When a drawer is pulled out, its front drops and its tail rises. Please design the bar above the drawer that holds the tail down. There are five in each dressing table, so 15,000 a year.

The bar spans 436 mm between the front and rear frames. Each frame presents two 6 mm dowels, 20 mm apart, standing out 18 mm, 9.5 mm above the top of the drawer opening. A low-friction tape, 16 mm wide and 0.5 mm thick, goes under the bar, with its face level with the top of the opening.

The space above the opening is at least 20 mm high. Towards the drawer's centreline, stay within 27 mm of the midpoint between the dowels, because a stop button turns there.

Worst case: a 25 kg child on the open drawer pushes the bar up with 515 N, 111 mm behind the front frame.

A plain beech strip does this: 40 mm wide, 18 mm high and 436 mm long, with the grain along it. It is sawn to length and bored in the ends, and it stays unpainted because it is out of sight.

The child's load bends it with 515 x 111 x 325 / 436 = 43 Nm. Over a section modulus of 2,160 mm³ that is 20 MPa, about a fifth of what beech bears.

The height of 18 mm puts its underside 0.5 mm above the opening, which is the tape's thickness, and leaves at least 1.5 mm free on top. The width gives each dowel 7 mm of wood to the side edge and keeps 7 mm clear of the button's path.

Two dowels at each end stop the bar from rolling when the drawer pushes off its centre. The holes are 19 mm deep, 1 mm more than the dowels need.

CAD program (CadQuery, mm):

```python
"""Kicker: the bar above the drawer.

The origin is the bar's centre: midway between the dowels, 9.5 mm above the top
of the opening and 218 mm behind the front frame. Y runs to the rear, Z up.
"""

import cadquery as cq

BOARD = 18
THIN = 3
TOP_D = 490
OVERHANG = 15
DOWEL_D = 6
EDGE_HOLE = 19
KICKER_W = 40
KICKER_DOWELS = (-10, 10)
BACK_Y, FRONT_Y = TOP_D / 2, OVERHANG - TOP_D / 2
INSIDE_FRONT, INSIDE_REAR = FRONT_Y + BOARD, BACK_Y - THIN - BOARD
WALL_L = INSIDE_REAR - INSIDE_FRONT


kicker = cq.Workplane("XY").box(KICKER_W, WALL_L, BOARD)
for end in ("<Y", ">Y"):
    kicker = (
        kicker.faces(end)
        .workplane(origin=(0, 0, 0))
        .pushPoints([(x, 0) for x in KICKER_DOWELS])
        .hole(DOWEL_D, EDGE_HOLE)
    )

result = kicker
```
